Please design the pin on which a grinder's relief rocker swings. It is fixed in the rocker and turns in an arm below.

Heights from the rocker's sole, in mm. The rocker is 10 thick at the pivot, with a 15.97 hole, and another part slides past 1 above it. Under the sole come a 1 thick bronze washer and then the arm's eye, 28 deep. The eye holds two sealed needle cups for a 16 shaft. They have no inner rings. The pin must also keep the rocker from lifting out of the arm.

The rocker swings up to 2.5° each way, as often as 600 times a minute. It is pushed sideways 26 above its sole with 736 N in all. The workhead pushes one arm, up to 55 from the pivot, with 508 N, from a slanted return spring and the grinding force: 324 / cos 45° + 50. The cam pushes the other arm, 122.5 from the pivot, the same way with 508 x 55 / 122.5 = 228 N. The air carries abrasive dust. One per machine, 60 a year.

The needles run straight on the pin, so its surface is a bearing track. That calls for O1 tool steel, hardened and then ground to 16 mm. A soft pin would be dented by needles that rock over the same few degrees.

- **Fit in the rocker:** 16 mm in a 15.97 mm hole, so it is pressed in and needs no screw.
- **Top:** flush with the rocker's 10 mm, because a part slides past only 1 mm above.
- **Lower end:** a groove 1.1 mm wide and 15.2 across takes a standard circlip just under the arm's eye, with 0.2 mm of play. This stops the rocker lifting out. The pin ends 2 mm beyond it, 42.2 long in all.

The pin is bent most at the middle of the upper needle cup, 34 mm below the push: 736 x 34 / 402 = 62 MPa, which is low for hardened steel. It is turned and grooved before hardening.

The part in OpenSCAD (millimetres):

```openscad
// Pivot pin. It is pressed into the rocker; the needles run on its hardened shank.
// z = 0 is the height of the sideways push, 26 above the rocker's sole.

$fn = 96;

PIVOT_D = 16;
PIVOT_BEARING = [22, 14];
PIVOT_WASHER = [28, 1];

SHAFT_GROOVE = [15.2, 1.1];
ROCKER_ZS = [-26, -16, 10];
PIVOT_ZS = [ROCKER_ZS[0] - PIVOT_WASHER[1] - 2 * PIVOT_BEARING[1], ROCKER_ZS[0] - PIVOT_WASHER[1]];  // of the arm's eye
PIVOT_GROOVE_ZS = [PIVOT_ZS[0] - 0.1 - SHAFT_GROOVE[1], PIVOT_ZS[0] - 0.1];

r = PIVOT_D / 2;
root = SHAFT_GROOVE[0] / 2;
near = PIVOT_GROOVE_ZS[0];
far = PIVOT_GROOVE_ZS[1];
top = ROCKER_ZS[1];
chamfer = 0.5;

module pin() {
    rotate_extrude()
        polygon([
            [0, near - 2],
            [r - chamfer, near - 2],
            [r, near - 2 + chamfer],
            [r, near],
            [root, near],
            [root, far],
            [r, far],
            [r, top - chamfer],
            [r - chamfer, top],
            [0, top]
        ]);
}

pin();
```
